- A child presses this button to open both jaws of a toy claw; released, it must return.
- Datum: the button's axis and the claw's middle plane.
- Front wall (ABS): from 10.6 to 9.1 mm ahead of the middle plane, with a 7.6 mm hole.
- Jaws (ABS): tails 9 mm thick, centred on the middle plane. They begin 2.2 mm either side of the axis, with their tops 0.8 mm below it. The pivots are 11 mm out and 1.3 mm below the axis. Each jaw must turn at least 15° as its tail is pushed down.
- A closing spring lifts each tail with up to 2.5 N. It lies across the claw from 1.6 mm above the axis while the jaws are shut. Its ends sit on the jaws, 2.7 mm inside the pivots and 5 mm above them, and move with them.
- Back half: a guide pocket 7.16 mm wide, from 0.85 mm below to 1.15 mm above the axis. It runs from 4.5 to 9.1 mm behind the middle plane.
- Shut jaws should meet in the middle.
- 100,000 a year.

A straight push has to become a downward push on two tails, so the button carries a wedge. Acetal slides easily on the ABS jaws and walls.

The wedge drops 2.8 mm over 3.4 mm of travel. At 7.4 mm from the pivot that turns each jaw about 19°. The tails' lift pushes the wedge back out, so the button needs no spring of its own.

A flat stem, 7 mm wide and up to 1 mm thick, runs back into the guide pocket and stops the button from turning. Its tip meets the pocket's floor after 3.4 mm, which ends the stroke before the flange reaches the jaws. At rest the stem lies just over both tails, so both jaws close against the same face and meet in the middle.

The stem has to pass under the closing spring. When the jaws open 19° the spring sinks 1.2 mm, to 0.4 mm above the axis. A stem 1.8 mm thick, with its top 1.0 mm above the axis, would run 0.6 mm into it. The top of wedge and stem therefore lies 0.2 mm above the axis, which leaves a gap of about 0.2 mm and a stem about 0.9 mm thick. The tails' lift, 5 N in all, bends that by less than 0.1 mm. The opening jaws also tilt the spring's ends and may bow it down onto the stem; it then slides on a flat top, with no edge to catch its coils.

The designer of the back half is asked to lower the guide pocket's top from 1.15 to 0.35 mm above the axis, so that it still guides the thinner stem. This must be done before the button is made: in the pocket as it stands, the tails' lift can raise the stem's tip by 1 mm, and the stem under the spring by about 0.5 mm, which is more than the gap.

An 8.8 mm flange behind the front wall keeps the button in. The knob is cored by a ring-shaped recess, which leaves a wall of 1.4 to 1.6 mm. The recess stops 1.35 mm ahead of the flange's rear face, so a lump about 3.1 mm thick remains between it and the wedge; this cools slowly and may sink or hold voids. A recess 2 mm shallower would leave about 4.3 mm.

The model, in build123d:

```python
"""Claw button. Its axis is at x = 0, z = 82.3; the claw's middle plane is y = 0, and -y is ahead."""

import math
from functools import cache
from build123d import *

WALL, DRAFT, CORE_DRAFT = 1.5, 1, 0.6
PALM_HALF = 9.5
JAW = [(0.05, 52), (6.3, 52, 1), (17, 66.3, 2), (18.3, 74.3, 1), (15, 77, 1), (14.6, 83.5, 3), (11.8, 87.6, 1), (8.3, 87.6), (8.3, 84.4),
       (6.4, 81.5, 1), (2.2, 81.5), (2.2, 79.6), (8.3, 78.6, 2), (9.6, 73.8, 2), (9.3, 66.4, 2), (2.3, 56.7, 1), (0.05, 56.7)]
BUTTON, BUTTON_Z = 7.4, 82.3
BUTTON_TRAVEL, WEDGE, STEM_HALF = 3.4, 2.8, 3.5


def spot(axis, u, v, h):
    """The point at height h along the axis; u and v are the other two coordinates in the order x, y, z."""
    return Vector({"x": (h, u, v), "y": (u, h, v), "z": (u, v, h)}[axis])


def tan(degrees):
    return math.tan(math.radians(degrees))


def swung(point, degrees, about=(0, 0)):
    c, s = math.cos(math.radians(degrees)), math.sin(math.radians(degrees))
    u, v = point[0] - about[0], point[1] - about[1]
    return about[0] + u * c - v * s, about[1] + u * s + v * c


def rect(u0, u1, v0, v1, r=0):
    return [(u0, v0, r), (u1, v0, r), (u1, v1, r), (u0, v1, r)]


def flipped(corners):
    return [(-c[0], *c[1:]) for c in corners]


def outlines(place, corners, levels):
    """Sketches of the corners (u, v, radius), one for each level (height, inset)."""
    points, radii = [Vector(*c[:2]) for c in corners], [c[2] if len(c) > 2 else 0 for c in corners]
    count = len(points)
    ways = [(points[(k + 1) % count] - points[k]).normalized() for k in range(count)]
    hand = math.copysign(1, sum(points[k - 1].cross(points[k]).Z for k in range(count)))
    turns = [math.atan2(ways[k - 1].cross(ways[k]).Z, ways[k - 1].dot(ways[k])) for k in range(count)]
    inward = [Vector(-w.Y, w.X) * hand for w in ways]
    wires = []
    for h, inset in levels:
        moved = [points[k] + (inward[k - 1] + inward[k]) * (inset / (1 + math.cos(turns[k]))) for k in range(count)]
        lead = [max(r - inset * math.copysign(1, turn * hand), 0.2) * abs(math.tan(turn / 2)) if r else 0 for r, turn in zip(radii, turns)]
        room = [min(1, ((moved[k] - moved[k - 1]).length - 0.1) / (lead[k - 1] + lead[k] + 1e-9)) for k in range(count)]
        lead = [lead[k] * min(room[k], room[(k + 1) % count]) for k in range(count)]
        edges, at = [], lambda p: place(p.X, p.Y, h)
        for k in range(count):
            start, end = moved[k] - ways[k - 1] * lead[k], moved[k] + ways[k] * lead[k]
            edges.append(Edge.make_line(at(moved[k - 1] + ways[k - 1] * lead[k - 1]), at(start)))
            if radii[k]:
                crown = moved[k] + (ways[k] - ways[k - 1]).normalized() * (lead[k] * abs(math.tan(turns[k] / 4)))
                edges.append(Edge.make_three_point_arc(at(start), at(crown), at(end)))
        wires.append(Wire(edges))
    return wires


def stack(axis, corners, levels):
    """An outline lofted straight from level to level (height, inset)."""
    return Solid.make_loft(outlines(lambda u, v, h: spot(axis, u, v, h), corners, levels), ruled=True)


def pad(axis, corners, h0, h1, inset=0, draft=DRAFT, edge=0, bevel=0):
    """An outline extruded from h0 to h1, narrowing by the draft. The far edge is rounded or bevelled; an inset thins sides and far face alike."""
    way = math.copysign(1, h1 - h0)
    h1, edge, bevel = h1 - way * inset, edge and max(edge - inset, 0.3), bevel and max(bevel - 0.6 * inset, 0.3)
    lean = inset + (abs(h1 - h0) - bevel) * tan(draft)
    solid = stack(axis, corners, [(h0, inset), (h1 - way * bevel, lean), *[(h1, lean + bevel)] * bool(bevel)])
    return solid.fillet(edge, solid.faces().sort_by(Axis((0, 0, 0), spot(axis, 0, 0, way)))[-1].edges()) if edge else solid


def prism(axis, corners, h0, h1, inset=0):
    return Solid.extrude(Face(outlines(lambda u, v, h: spot(axis, u, v, h), corners, [(h0, inset)])[0]), spot(axis, 0, 0, h1 - h0))


def turned(axis, u, v, profile, inset=0, seam=203):
    """A profile (radius, height, corner radius) revolved about the line through u, v; its two ends are closed to that line."""
    profile = [(c[0] or 1, *c[1:]) for c in profile]  # a cone ends in a small flat
    whole = [*profile, *flipped(profile[::-1])]
    flat = Face(outlines(lambda r, h, _: Vector(r, h), whole, [(0, inset)])[0]).split(Plane.YZ)
    out, along = spot(axis, *swung((1, 0), seam), 0), spot(axis, 0, 0, 1)
    return Solid.revolve(Plane(spot(axis, u, v, 0), out, out.cross(along)) * flat, 360, Axis(spot(axis, u, v, 0), along))


def peg(axis, u, v, d, h0, h1, draft=CORE_DRAFT, tip=0, dome=0):
    """A round pin, d across at h0 and narrowing to h1, with a chamfered or rounded tip."""
    way, r = math.copysign(1, h1 - h0), d / 2 - abs(h1 - h0) * tan(draft)
    end = [(r, h1 - way * tip), (r - tip, h1)] if tip else [(r, h1, dome)]
    return turned(axis, u, v, [(d / 2, h0), *end])


PALM_FACE = PALM_HALF + 1.1
STEM = (JAW[10][1] + 0.1, JAW[10][1] + 1.0)  # the button's stem lies over both jaws' tails, and so centres the shut claw; it passes under the spring


@cache
def make_button():
    """Knob, flange, the wedge that opens the jaws, and the stem that guides it."""
    wall = WALL - PALM_FACE
    flange = wall + 1.05
    with BuildPart() as button:
        add(turned("y", 0, BUTTON_Z, [(BUTTON / 2 - 0.1, -PALM_FACE - BUTTON_TRAVEL - 0.3, 1), (BUTTON / 2, wall), (BUTTON / 2 + 0.7, wall),
                                      (BUTTON / 2 + 0.7, flange)]))
        add(prism("x", [(wall, STEM[0] - WEDGE), (flange, STEM[0] - WEDGE), (flange + BUTTON_TRAVEL, STEM[0]),
                        (flange + BUTTON_TRAVEL, STEM[1] - 0.1), (wall, STEM[1])], -STEM_HALF - 0.1, STEM_HALF + 0.1)
            & peg("y", 0, BUTTON_Z, 10.2, wall - 0.3, 0))
        add(pad("y", rect(-STEM_HALF, STEM_HALF, STEM[0] - 0.06, STEM[1] + 0.06), flange - 0.1, PALM_FACE - WALL - BUTTON_TRAVEL, draft=0.5))
        add(peg("y", 0, BUTTON_Z, 4.6, -20, -PALM_FACE + 1.2, 1).cut(peg("y", 0, BUTTON_Z, 2.2, -21, -8, -1)), mode=Mode.SUBTRACT)
    return button.part


result = make_button()
```
